Design the tray that carries the pumping unit inside a small vacuum pump. A technician slides it out of the open back with the unit still on it.

The datum is the middle of the four mounts, x along the case and y toward the back.

- Rubber mounts stand on four posts at (±24, ±28.5). The posts have 4.2 mm press-in shanks.
- The tray lies on the shell's flat floor. Two countersunk M3 screws come up through the floor at (±24, 0).
- The unit's bracket sits 8 mm above the tray. The unit is screwed to it last, from below, by four M3 screws with 7 mm washers at (17, ±14) and (29, ±14).
- Cleats, foot nuts and panels leave room from x = -40 to 35.5 and y = -37.8 to 37.8.
- The unit weighs 0.53 kg, so 5.2 N rests on the tray, with some 50 Hz shake.
- Indoor air, 5 to 40 °C, sometimes damp.
- 3,000 a year.

A flat plate is enough, because the tray lies on the floor and carries only 5.2 N. It is laser-cut from 1.2 mm DC01 steel and zinc-plated against damp.

Six 4.2 mm holes take the four posts and two clinch nuts for the floor screws. The nuts' shanks are 0.9 mm long, less than the sheet, so nothing sticks out below and the tray slides flat.

Four 8 mm holes lie under the unit's screws. Each lets a 7 mm washer and the driver through, so the unit can be screwed on after the bracket is on its mounts.

The plate is 69 x 71 mm with 7 mm corners. It reaches 7 mm beyond the mounts in y but 10.5 mm in x. With 7 mm in x the edge would be at 31, and the driver holes, which reach 33, would break through it. At 34.5 they keep a 1.5 mm rim. That edge still passes the foot nuts at 35.5 by 1 mm.

CAD program (OpenSCAD, mm):

```openscad
// Chassis. The pump's tray. Two screws from below hold it; without them it slides out of the open back, pump and all.
// The middle of the four mounts is at x = -28, y = 0 here; z = 0 is the underside.

$fn = 96;

clinch_m3 = 4.2;
sheet = 1.2;
base_screws = [for (x = [-11, 1], y = [-14, 14]) [x, y]];
mount_x = [-52, -4];
mount_y = [-28.5, 28.5];
mounts = [for (x = mount_x, y = mount_y) [x, y]];  // evenly about the centre of gravity
chassis_edge = 7;
driver_hole = 8;
chassis_screws = [for (x = mount_x) [x, 0]];

module rounded_rectangle(width, height, r) {
    offset(r = r)
        square([width - 2 * r, height - 2 * r], center = true);
}

module holes(places, d) {
    for (p = places)
        translate(p)
            circle(d = d);
}

module chassis() {
    linear_extrude(height = sheet)
        difference() {
            translate([(mount_x[0] + mount_x[1]) / 2, 0])
                rounded_rectangle(
                    mount_x[1] - mount_x[0] + 3 * chassis_edge,
                    mount_y[1] - mount_y[0] + 2 * chassis_edge,
                    chassis_edge
                );
            holes(concat(mounts, chassis_screws), clinch_m3);
            holes(base_screws, driver_hole);  // the pump is screwed on last, through these
        }
}

chassis();
```
